A robot vacuum's brush roller, 40 mm across, turns in this floating housing, which follows the floor by tilting up to 4° and passes dust to a bin behind it. From the roller's axis at the robot's centre line, in mm: the roller reaches from 80 right to 85 left; forks in the chassis, 92 to 94.7 to each side, take pivots in slots 6.2 wide, 33 forward and 2.5 up; 6 mm pins 20 back and 3 down rest on the chassis floor, and stops on the robot hold them down once the housing has tilted by 4°. On the left a gearbox with a 16.2 boss on the axis lies against the end, held by two ST2.2 screws, one 5 back and 26.5 up, the other 24.5 forward and 3 down, and takes the roller's tapered hexagon, which reaches 90.5 out; on the right the roller has a 14 mm bearing cap, 80.6 to 85.7 out, and a magnet 11 from the axis. A 5 mm sensor in the housing's right end, 1.5 back and 10.9 up, sees that magnet straight above the axis when the robot stands in its station, 8° nose down. A guard closes the housing below, round the roller; its clips sit 74 to each side, at front and rear, and its front slopes up at 30° from 27.5 to 38.5 forward. The bin's mouth, 68 wide, lies 6.5 to 20.5 up and 26 back, behind a foam seal 5 thick that is glued to the housing. The chassis opening reaches 89.5 to each side, 40 forward and 29 back. The roller must come out downward by hand; suction reaches 20 kPa; 50,000 a year.

I make the deck a box of PBT with 30% glass fibre, 176 mm long and open below, that follows the roller with about 1 mm of room in front and behind and 1.5 above. Its front, rear and roof are 3 mm thick, its ends 2 mm. A close fit keeps the air fast. A plain 2 mm ABS box would not do. With 20 kPa on its 42 mm wide roof alone, the bending is 0.02 x 42²/8 = 4.4 N·mm per mm, or under 7 MPa. The front and rear walls are worse, as they hang free from the roof for 35 mm: 0.02 x 35²/2 = 12 N·mm per mm, or 18 MPa. ABS bears that, but with a modulus of 2300 MPa the lower edges draw in by 0.02 x 35⁴/(8 x 2300 x 0.67) = 2.4 mm, and further as the corners turn. The room of 1 mm lies 12.5 mm higher, level with the roller's axis. There the walls still come in by 0.53 x 2.4 = 1.3 mm before the corners turn, so such a deck would rub on the roller.

With 3 mm of the glass-filled PBT (about 9500 MPa), the edges bend in by only 0.02 x 35⁴/(8 x 9500 x 2.25) = 0.18 mm. The corners turn by (12 x 42/2 - 0.02 x 42³/24)/(9500 x 2.25) = 0.0089 rad, which adds 0.31 mm. So the edges give about 0.5 mm, and level with the roller's axis the walls come in by 0.53 x 0.18 + 0.0089 x 22.5 = 0.3 mm, which the room of 1 mm allows.

The third millimetre lies outside, so the clip pads reach 25.4 mm in front of and behind the roller's axis. I ask the guard's designer to move its clips, and its rear edge with them, 1 mm outward to suit. The rear wall also takes 1 mm of the foam seal's room, so I ask the seal's designer for 4 mm of thickness instead of 5. The mouth weakens the rear wall, so the first mouldings must still be tried at 20 kPa.

Both ends have slots open downward: 16.3 mm for the gearbox's boss, and a saddle of 14.1 mm for the bearing cap. With the guard off, the roller's right end swings down out of the saddle, and its hexagon then draws out of the gearbox, all without tools. Low pads at front and rear catch the clips of a guard underneath.

Two pairs of 6 mm pins stand on the ends, one pair as pivots and one as stops. They are hollow so that they don't sink. The mouth in the rear wall is 68 x 13 mm.

The open side faces the mould's core. Slides form the two ends with their pins, and one more makes the mouth. With the saddle, a solid right end would be 4 mm thick, which would sink and cool slowly. So that end's slide cores it 2 mm deep from outside, except for rims round the slot, the stop pin and the sensor's hole, and the stop pin's bore runs on into its rim. The 2 mm wall behind the slot stays, as it keeps the air fast and the bearing cap in place.

The model, in build123d:

```python
"""Roller deck. The origin lies on the floor under the robot's centre, x to its left, y to its rear, z up;
the roller's axis is at y = -5, z = 19.5."""

import math
from build123d import *

DRAFT, LEAST_DRAFT = 1, 0.55
PLAY = 0.1                                  # across a seat that is glued or shut in
SMALL = {"pilot": 1.7, "clear": 2.5, "boss": 4.6}     # ST2.2 thread-forming screw
FAR = 400                                   # beyond any piece
ROLLER_Y = -5
ROLLER_Z = 19.5
INDEX_R = 11                                # from the roller's axis to the magnet in its right end
DECK_X, DECK_Y, DECK_Z, DECK_WALL = 88, (-29.2, 19.2), (7, 44), 2      # the wall is that of the ends
DECK_SHELL = 3                              # front, rear and roof, in PBT-GF30: stiff enough to stay off the roller at 20 kPa
DECK_PIVOT = (-38, 22)
DECK_STOP = (15, 16.5)
DECK_SCREWS, DECK_CLIPS = [(0, 46), (-29.5, 16.5)], (-74, 74)
SKID_Y, SKID_ANGLE = (-43.5, -32.5), 30     # the guard's front slopes up to the chassis, and rides over sills
MOUTH_W, MOUTH_Z = 68, (25, 38)
TILT = 8


def box(x0, x1, y0, y1, r=0, inset=0):
    """A rectangle by its sides, with corner radius r, less an inset all round."""
    with BuildSketch() as sketch:
        with Locations(((x0 + x1) / 2, (y0 + y1) / 2)):
            w, h = abs(x1 - x0) - 2 * inset, abs(y1 - y0) - 2 * inset
            RectangleRounded(w, h, r - inset) if r > max(inset, 0) else Rectangle(w, h)
    return sketch.sketch


def circles(points, d):
    with BuildSketch() as sketch:
        with Locations(*[tuple(p[:2]) for p in points]):
            Circle(d / 2)
    return sketch.sketch


def disc(d, at=(0, 0)):
    return circles([at], d)


def polygon(corners, r=0, inset=0):
    """Corners (x, y) or (x, y, radius); an inset moves every side inward."""
    points = [Vector(c[0], c[1]) for c in corners]
    radii = [c[2] if len(c) > 2 else r for c in corners]
    if sum(a.cross(b).Z for a, b in zip(points, points[1:] + points[:1])) < 0:
        points, radii = points[::-1], radii[::-1]
    inward = [Vector(0, 0, 1).cross(b - a).normalized() for a, b in zip(points, points[1:] + points[:1])]
    points = [p + (inward[k] + inward[k - 1]) * (inset / (1 + inward[k].dot(inward[k - 1]))) for k, p in enumerate(points)]
    with BuildSketch() as sketch:
        Polygon(*points, align=None)
        for point, radius in zip(points, radii):
            if radius > max(inset, 0):
                fillet(sketch.vertices().sort_by_distance(point)[0], radius - inset)
    return sketch.sketch


def link(a, b, ra, rb):
    """Two circles and their outer tangents."""
    a, b = Vector(*a), Vector(*b)
    way, spread = (b - a).normalized(), math.degrees(math.acos((ra - rb) / (b - a).length))
    left, right = way.rotate(Axis.Z, spread), way.rotate(Axis.Z, -spread)
    with BuildSketch() as sketch:
        with BuildLine():
            ThreePointArc(a + left * ra, a - way * ra, a + right * ra)
            Line(a + right * ra, b + right * rb)
            ThreePointArc(b + right * rb, b + way * rb, b + left * rb)
            Line(b + left * rb, a + left * ra)
        make_face()
    return sketch.sketch


def polar(r, angle, about=(0, 0)):
    return about[0] + r * math.cos(math.radians(angle)), about[1] + r * math.sin(math.radians(angle))


def prism(outline, wide, narrow, along="z", draft=DRAFT):
    """The outline drawn from level `wide` to level `narrow`, where draft has made it smaller.
    Along x it lies in (y, z), along y in (x, z)."""
    plane = {"x": Plane.YZ.offset(wide), "y": Plane.XZ.offset(-wide), "z": Plane.XY.offset(wide)}[along]
    way = Vector(*[narrow - wide if axis == along else 0 for axis in "xyz"])
    solids = [Solid.extrude(face, way) for face in (plane.location * outline).faces()]
    if draft:
        sides = lambda solid: [f for f in solid.faces() if abs(f.normal_at().dot(way.normalized())) < 0.5]
        solids = [solid.draft(sides(solid), Plane(plane.origin, z_dir=way), draft) for solid in solids]
    return Part(solids)


def pad(outline, wide, narrow, along="z", draft=DRAFT):
    add(prism(outline, wide, narrow, along, draft))


def pocket(outline, wide, narrow, along="z", draft=DRAFT):
    add(prism(outline, wide, narrow, along, draft), mode=Mode.SUBTRACT)


def block(outline, start, end, along="z"):
    pad(outline, start, end, along, 0)


def pierce(outline, start, end, along="z"):
    pocket(outline, start, end, along, 0)


def cut(solid):
    add(solid, mode=Mode.SUBTRACT)


def deck_section(inset):
    (front, rear), (low, top) = DECK_Y, DECK_Z
    return polygon([(front + inset, low), (rear - inset, low), (rear - inset - 0.4, top - inset, 5 - inset), (front + inset + 0.4, top - inset, 21 - inset)])


def deck_room():
    inner = DECK_X - DECK_WALL
    return prism(deck_section(DECK_SHELL), -inner, inner, "x", 0) & prism(box(-inner, inner, -FAR, FAR), DECK_Z[0], 50, draft=LEAST_DRAFT)


def skid(z):
    """A line that rises toward the front from level z, by its two ends."""
    front, root = SKID_Y
    return [(front, z + (root - front) * math.tan(math.radians(SKID_ANGLE))), (root, z)]


INDEX_AT = polar(INDEX_R, 90 - TILT, (ROLLER_Y, ROLLER_Z))      # the sensor's hole: straight above the roller's axis when the robot stands nose down in its station

with BuildPart() as part:
    low, axis, inner = DECK_Z[0], (ROLLER_Y, ROLLER_Z), DECK_X - DECK_WALL
    block(deck_section(0), -DECK_X, DECK_X, "x")
    cheek = polygon([*skid(low), (-20, low), (-20, 34), (DECK_PIVOT[0] - 5, 27, 4)])
    for s in (-1, 1):
        add(prism(cheek, s * (inner - 1), s * DECK_X, "x", 0) & prism(box(s * (inner - 0.6), s * FAR, -FAR, FAR), low, 50, draft=LEAST_DRAFT))
        pad(circles([DECK_PIVOT, DECK_STOP], 6), s * DECK_X, s * 95.5, "x", LEAST_DRAFT)
    (top_y, top_z), (front_y, front_z) = DECK_SCREWS
    lugs = link((top_y, top_z), (top_y, top_z - 4), 2.2, 2.3) + (link((front_y, front_z), (front_y, 0), 2.2, 2.45) & box(-FAR, FAR, low, FAR))
    add(prism(lugs, DECK_X, DECK_X - 9, "x", 0) & prism(box(DECK_X - 8.5, FAR, -FAR, FAR), low, 50, draft=LEAST_DRAFT))
    pad(Sketch() + [box(x - 5, x + 5, DECK_Y[0] - 1.2, DECK_Y[1] + 1.2) for x in DECK_CLIPS], low, low + 8)
    cut(deck_room())
    for s in (-1, 1):
        pierce(circles([DECK_PIVOT, DECK_STOP], 2.6), s * 96, s * (DECK_X + 0.5), "x")
    pierce(circles(DECK_SCREWS, SMALL["pilot"]), DECK_X, DECK_X - 7, "x")
    pierce(link(axis, (ROLLER_Y, -10), 8.15, 8.5), inner - 1, DECK_X, "x")
    saddle = deck_section(1) - link(axis, (ROLLER_Y, -10), 7.05, 7.4)
    add(prism(saddle, -inner - 0.5, -inner + 2.4, "x", 0) - prism(box(-inner + 2, 0, -FAR, FAR), low, 50, draft=LEAST_DRAFT))
    rims = link(axis, (ROLLER_Y, -10), 9.05, 9.4) + circles([DECK_STOP, INDEX_AT], 8)
    pierce(deck_section(DECK_SHELL) - rims, -DECK_X, -inner, "x")      # cores the right end from outside, behind the saddle
    pierce(disc(2.4, DECK_STOP), -96, -inner - 0.5, "x")      # the stop pin's bore runs on into its rim
    pierce(box(-MOUTH_W / 2, MOUTH_W / 2, *MOUTH_Z, 3), DECK_Y[1] - 4, DECK_Y[1], "y")
    pierce(disc(5 + PLAY, INDEX_AT), -DECK_X, -inner + 3, "x")

result = part.part
```
